In a hanging picking robot, this part carries one arm's reducer and servo under the base plate. Datum: the drive's level axis; y runs along it from the arm's mid-plane, x square to it, z up.

- Base plate: underside at z 57. At y 53 it has clearance holes for four M8 at x ±50 and ±66, and places for 6 mm dowels at x ±34.
- Reducer: seats from behind at y 65. Its Ø90 pilot reaches forward to y 36; four M6 screws on a 112 circle, at 45°.
- Arm hub: turns in front, up to y 35.
- Plastic cover, 3 thick: comes up from below and begins at y 44. Inside radius there 73 below the axis, sides opening to 76 at the plate.
- Two cover supports on the rear face, each with two M5 screws near x ±61, z 14 and 26.
- Loads: 240 Nm about the axis; the arm pulls down with up to 1.2 kN at y 0; the drive's weight tilts the part the other way with 16 Nm.
- 450 a year.

The reducer's seat and bore must be square to each other and true to the plate, so I mill the bracket from 6061 plate and bore the seat together with its face. At 450 a year a casting would still need all that machining.

It is 24 thick, from y 41 to 65. That leaves 6 to the turning hub, and puts the M8 threads in the middle of the thickness. The 240 Nm pull on the screws with 240 / 0.116 = 2.1 kN a side, shared by two. The arm's 1.2 kN acts 65 mm from the rear edge and the screws only 12, so it adds up to 6.5 kN over all four. M8 threads 19 deep bear that easily.

Above the Ø90 bore 12 mm of metal remain. Two pressed dowels place the bracket on the plate.

The rear 21 mm are a seat of radius 72.7, which follows the cover's opening sides with 0.3 of play at the front. There a 3 mm rim of radius 78 is the cover's stop. The outline is chamfered 0.5, and the part is anodised.

The part in build123d (millimetres):

```python
"""Drive bracket."""

import functools
import math
from types import SimpleNamespace as Sizes
from build123d import *

def sin(angle):
    return math.sin(math.radians(angle))


def cos(angle):
    return math.cos(math.radians(angle))


def tan(angle):
    return math.tan(math.radians(angle))


def polar(radius, angles):
    return [(radius * cos(a), radius * sin(a)) for a in angles]


SHOULDER_DROP = 75
PITCH = {3: 0.5, 4: 0.7, 5: 0.8, 6: 1, 8: 1.25, 12: 1.75}
TAP_DRILL = {3: 2.5, 4: 3.3, 5: 4.2, 6: 5, 8: 6.8, 12: 10.2}
PRESS = 0.03
LEAD, EDGE = 0.3, 0.5  # chamfers at a hole's mouth, and on a turned end or a plate's edge
DRILL_POINT = 140
REAM_ROOM = 1.5
CORNERS = (45, 135, 225, 315)
PLATE_T = 18
BRACKET_SCREW_X, BRACKET_DOWEL_X = (-66, -50, 50, 66), (-34, 34)
BRACKET_TAP_DEEP = 19
DOWEL_D = 6
DOWEL_HOLE_DEEP = 9
SEAM = SHOULDER_DROP - PLATE_T  # the plate's underside
BRACKET_FRONT, BRACKET_BACK, BRACKET_R = 41, 65, 78
BRACKET_MID = (BRACKET_FRONT + BRACKET_BACK) / 2
POD_START = 44
POD_NECK_R = 76
POD_NECK_FLARE = 3
POD_WALL = 3
POD_PLAY = 0.3
POD_DRAFT = 3
POD_RIM = SEAM * tan(POD_DRAFT)
SEAT_R = POD_NECK_R - POD_WALL - POD_PLAY
SUPPORT_H = 39
SUPPORT_FOOT_HOLES, SUPPORT_TAP_DEEP = [(-14, -6), (-14, 6)], 11
ARM_REDUCER = Sizes(  # two planetary stages, with a square flange
    ratio=25, last_ratio=5, outside=[(90, -29, 0), (94, 0, 102)], flange=(100, 8), bolt_circle=112,
    inside=[(78, -29, -10), (73, -10, 0), (78, 0, 16), (72, 16, 72), (47, 72, 90), (56, 90, 118), (95, 118, 122)],
    carrier=[(63, -30, -20), (60, -20, 19)], recess=(31.5, 5), screw=6, screw_circle=50, screw_deep=14, dowel=6,
    screw_angles=[22.5 + 45 * k for k in range(1, 8)], dowel_angle=22.5,  # ISO 9409-1-50-7-M6
    output_seal=(63, 78, -28, -21), output_bearings=[(60, 78, -20, -10), (60, 78, 0, 10)], lock_ring=(60, 69, 10, 15),
    planet=(10, 26.8, 20, 42), planet_r=22.5, middle=[(17.8, 19.5, 44), (62, 44, 50)], first_planet=(8, 26.8, 51, 67), first_planet_r=22.5,
    input=[(17.8, 50.5, 72), (25, 72, 102), (46, 102, 116)], input_bearing=(25, 47, 72, 84), input_seal=(25, 47, 90, 84), clamp=(6, 20, 16, 6), cap=(0, 10, 36, 39))


def section(points):
    """Half section of a round piece about Z: (radius, z), or (radius, z, arc radius) at the end of an arc."""
    with BuildSketch(Plane.XZ) as sketch:
        with BuildLine():
            for a, b in zip(points, [*points[1:], points[0]]):
                if len(b) == 3:
                    RadiusArc(a[:2], b[:2], -b[2])
                elif math.dist(a[:2], b) > 1e-6:
                    Line(a[:2], b)
        make_face()
    return sketch.sketch


@functools.cache
def hole_shape(*points):
    with BuildPart() as shape:
        revolve(section([(0, 1), (points[0][0], 1), *points]), Axis.Z)
    return shape.part


def drill_end(d, depth, point=DRILL_POINT):
    return (d / 2, -depth), (0, -depth - d / 2 / tan(point / 2))


def through(d, depth):
    """A tapped or reamed hole that runs out, with its lead-in."""
    return hole_shape((d / 2 + LEAD, 0), (d / 2, -LEAD), (d / 2, -depth), (0, -depth))


def tapped(m, depth):
    return hole_shape((m / 2 + LEAD, 0), (m / 2, -LEAD), (m / 2, -depth), (TAP_DRILL[m] / 2, -depth), *drill_end(TAP_DRILL[m], depth + 3 * PITCH[m]))


def reamed(d, depth):
    return hole_shape((d / 2 + LEAD, 0), (d / 2, -LEAD), (d / 2, -depth), (round(d - 0.2, 1) / 2, -depth), *drill_end(round(d - 0.2, 1), depth + REAM_ROOM))


def at(origin, z=(0, 0, 1), x=None):
    """A place whose z axis points along z."""
    return Location(Plane(origin, x_dir=x or ((0, 0, 1) if abs(z[2]) < 0.5 else (1, 0, 0)), z_dir=z))


def u_outline(radius, flare):
    """Round under the drive's axis, with straight sides up to the plate."""
    with BuildSketch() as sketch:
        with BuildLine():
            ThreePointArc((-radius, 0), (0, -radius), (radius, 0))
            Polyline((radius, 0), (radius + flare, SEAM), (-radius - flare, SEAM), (-radius, 0))
        make_face()
    return sketch.sketch


SUPPORT_X = POD_NECK_R - POD_WALL + (BRACKET_BACK - POD_START) * tan(POD_NECK_FLARE) + SUPPORT_H / 2 * tan(POD_DRAFT)
SUPPORTS = [Pos(side * SUPPORT_X, BRACKET_BACK, SUPPORT_H / 2) * Rot(0, 90 - side * (90 - POD_DRAFT), 0) for side in (1, -1)]
FOOT_HOLES = [at((x, 0, z), (0, 1, 0)) for x, z in SUPPORT_FOOT_HOLES]
SUPPORT_SCREWS = [support * hole for support in SUPPORTS for hole in FOOT_HOLES]
DRIVE = at((0, BRACKET_BACK, 0), (0, 1, 0), (0, 0, -1))  # the reducer's mounting face; its x points down
ARM_REDUCER_SCREWS = polar(ARM_REDUCER.bolt_circle / 2, CORNERS)

with BuildPart() as bracket:
    extrude(Plane.XZ.offset(-BRACKET_FRONT) * u_outline(BRACKET_R, 0), amount=POD_START - BRACKET_FRONT, dir=(0, 1, 0))
    chamfer(bracket.faces().sort_by(Axis.Y)[0].edges() + bracket.faces().sort_by(Axis.Y)[-1].edges().sort_by(Axis.Z)[:-1], EDGE)
    extrude(Plane.XZ.offset(-POD_START) * u_outline(SEAT_R, POD_RIM), amount=BRACKET_BACK - POD_START, dir=(0, 1, 0))  # the cover's seat
    chamfer(bracket.faces().sort_by(Axis.Y)[-1].edges(), EDGE)
    with Locations(DRIVE):
        add(through(ARM_REDUCER.outside[0][0], BRACKET_BACK - BRACKET_FRONT), mode=Mode.SUBTRACT)
        chamfer(bracket.faces().sort_by(Axis.Y)[0].inner_wires()[0].edges(), LEAD)
        with Locations(*ARM_REDUCER_SCREWS):
            add(through(6, BRACKET_BACK - BRACKET_FRONT), mode=Mode.SUBTRACT)
    with Locations(*SUPPORT_SCREWS):
        add(tapped(5, SUPPORT_TAP_DEEP), mode=Mode.SUBTRACT)
    with Locations(*[(x, BRACKET_MID, SEAM) for x in BRACKET_SCREW_X]):
        add(tapped(8, BRACKET_TAP_DEEP), mode=Mode.SUBTRACT)
    with Locations(*[(x, BRACKET_MID, SEAM) for x in BRACKET_DOWEL_X]):
        add(reamed(DOWEL_D - PRESS, DOWEL_HOLE_DEEP), mode=Mode.SUBTRACT)

result = bracket.part
```
